Please design the supply winding of the right-hand coil in a 25 kVA, 60 Hz dry-type transformer. It works at 240 V nominal and 3 V a turn, and carries 52 A, or 58 A on the lowest tap. Taps run from +5 % to -10 % in 2.5 % steps.

Datum is the coil's axis at mid-height, seen from the front.
- Inside: duct sticks present 152 x 210 mm (width x depth), corner radius 35.
- Ends: collars at ±105 mm.
- Lead: welded to the inner face, top front, 20 mm left.
- Tap tabs: their backs lie 149 mm forward, at heights +100 to -20 in 20 mm steps; their 10 mm tails end 39 mm right.
- Left limit: 96 mm, at the 6 mm spacer sticks. They stand against a 2 mm partition, whose middle is 103 mm left, midway to the other coil.

At front and back, allow a 10 mm air duct for every 10 mm of winding. Hot spots reach 220 °C. A short circuit pushes the winding endways with an estimated 4.5 kN, still to be tested. Build rate: 2,000 a year, one per transformer.

At 3 V a turn, 240 V needs 80 turns. The taps then fall on every second turn from 84 down to 72, so I wind 84.

The conductor is aramid-covered aluminium strip, 9 x 4 mm. On the lowest tap it carries 58/36 = 1.6 A/mm². Four layers of 21 turns at 10 mm pitch fill the 210 mm between the collars. The lead is at the top inside, and an even number of layers brings turn 84 back to the top, where the tabs start.

Two layers lie on each side of a 10 mm duct at front and back. At the sides they lie close: the half width is 96 mm, and a duct there would make it 106, past the 96 limit. The outside is 192 x 270 mm.

Each tapped turn is looped 14 mm out of the outer layer to meet its tab. The 10 mm left beneath keeps the weld clear of the other turns.

The model, in build123d:

```python
"""Right primary winding. Wound the same way round as the left one, with its loops on the other side.

The origin is on the coil's axis at the winding's lower end, 105 mm below mid-height; the front is toward -y.
"""

from build123d import *

WIRE = (9, 4)
LAYER_TURNS = 21
TURN_PITCH = 10
TURN_EDGE = 0.8
WINDING_H = LAYER_TURNS * TURN_PITCH
BORE = (43, 62, 2)  # half width, half depth and corner radius of the tube's bore
TUBE_WALL, LAYERS, DUCT, BARRIER = 2, 10, 10, 1  # LAYERS: the build on either side of a winding's end duct
DUCT_END, DUCT_END_R = 3, 1  # an end duct closes this far short of the side
TAPS = 7
TAP_PITCH = 2 * TURN_PITCH
TAP_Z = [(WINDING_H - TURN_PITCH) / 2 - k * TAP_PITCH for k in range(TAPS)]  # from the middle of the coil
LOOP_X, LOOP_L, LOOP_RAMPS = 33, 26, (32, 18)  # outward from the coil's axis; both ramps fall at 45 degrees into the layer
LOOP_H = DUCT + WIRE[1]  # a loop lies over a duct stick, which keeps its weld clear of the other turns


def grown(outline, build, end_duct=0):
    """A coil outline after a further build all round and a duct at front and back."""
    half_w, half_d, radius = outline
    return half_w + build, half_d + build + end_duct, radius + build


SECONDARY_IN = grown(BORE, TUBE_WALL)
OUTER_SECONDARY_IN = grown(SECONDARY_IN, LAYERS, DUCT)
SECONDARY_OUT = grown(OUTER_SECONDARY_IN, LAYERS)
PRIMARY_IN = grown(SECONDARY_OUT, BARRIER + DUCT)
PRIMARY_OUT = grown(PRIMARY_IN, 2 * LAYERS, DUCT)


def folded(points, thickness, radius, left=1.0):
    """Section of bent sheet along the points, with that share of its thickness on their left, and that inside radius."""
    line = [Vector(*p) for p in points]
    ways = [(b - a).normalized() for a, b in zip(line, line[1:])]
    normals = [Vector(-w.Y, w.X) for w in ways]
    mitres = [normals[0], *((a + b) / (1 + a.dot(b)) for a, b in zip(normals, normals[1:])), normals[-1]]
    right_face = [p - m * thickness * (1 - left) for p, m in zip(line, mitres)]
    left_face = [p + m * thickness * left for p, m in zip(line, mitres)]
    with BuildSketch() as section:
        Polygon(*right_face, *left_face[::-1], align=None)
        for on_right, on_left, a, b in zip(right_face[1:], left_face[1:], ways, ways[1:]):
            inner, outer = (on_left, on_right) if a.cross(b).Z > 0 else (on_right, on_left)
            fillet(section.vertices().sort_by_distance(inner)[0], radius)
            fillet(section.vertices().sort_by_distance(outer)[0], radius + thickness)
    return section.sketch


def band(inner, outer):
    """The room between two coil outlines."""
    with BuildSketch() as room:
        for (half_w, half_d, radius), mode in ((outer, Mode.ADD), (inner, Mode.SUBTRACT)):
            RectangleRounded(2 * half_w, 2 * half_d, radius, mode=mode)
    return room.sketch


def winding(inner, height):
    """Layers that lie close at the sides and are lifted over an air duct at front and back."""
    middle = grown(inner, LAYERS)
    with BuildPart() as coil:
        extrude(band(inner, grown(inner, 2 * LAYERS, DUCT)), height)
        with BuildSketch() as ducts:
            add(band(middle, grown(middle, 0, DUCT)))
            Rectangle(2 * (middle[0] - DUCT_END), 2 * (middle[1] + DUCT), mode=Mode.INTERSECT)
            corners = ducts.vertices().group_by(Axis.X)
            fillet(corners[0] + corners[-1], DUCT_END_R)
        extrude(amount=height, mode=Mode.SUBTRACT)
    return coil.part


def make_left_primary_winding():
    """The edges of the outer layer's turns show, and the tapped turns stand out of it in loops."""
    top, left, right, (outer, inner) = -PRIMARY_OUT[1] - LOOP_H, -LOOP_X - LOOP_L / 2, LOOP_L / 2 - LOOP_X, LOOP_RAMPS
    with BuildPart() as course:
        add(winding(PRIMARY_IN, TURN_PITCH))
        chamfer([edge for face in course.faces().filter_by(Plane.XY) for edge in face.outer_wire().edges()], TURN_EDGE)
    with BuildPart() as loop:
        with BuildSketch():
            add(folded([(left - outer, top + outer), (left, top), (right, top), (right + inner, top + inner)], WIRE[1], WIRE[1]))
        extrude(amount=WIRE[0] / 2, both=True)
    with BuildPart() as coil:
        with Locations(*[(0, 0, k * TURN_PITCH) for k in range(LAYER_TURNS)]):
            add(course.part)
        with Locations(*[(0, 0, WINDING_H / 2 + z) for z in TAP_Z]):
            add(loop.part)
    return coil.part


with BuildPart() as coil:
    add(make_left_primary_winding())
    mirror(about=Plane.YZ, mode=Mode.REPLACE)

result = coil.part
```
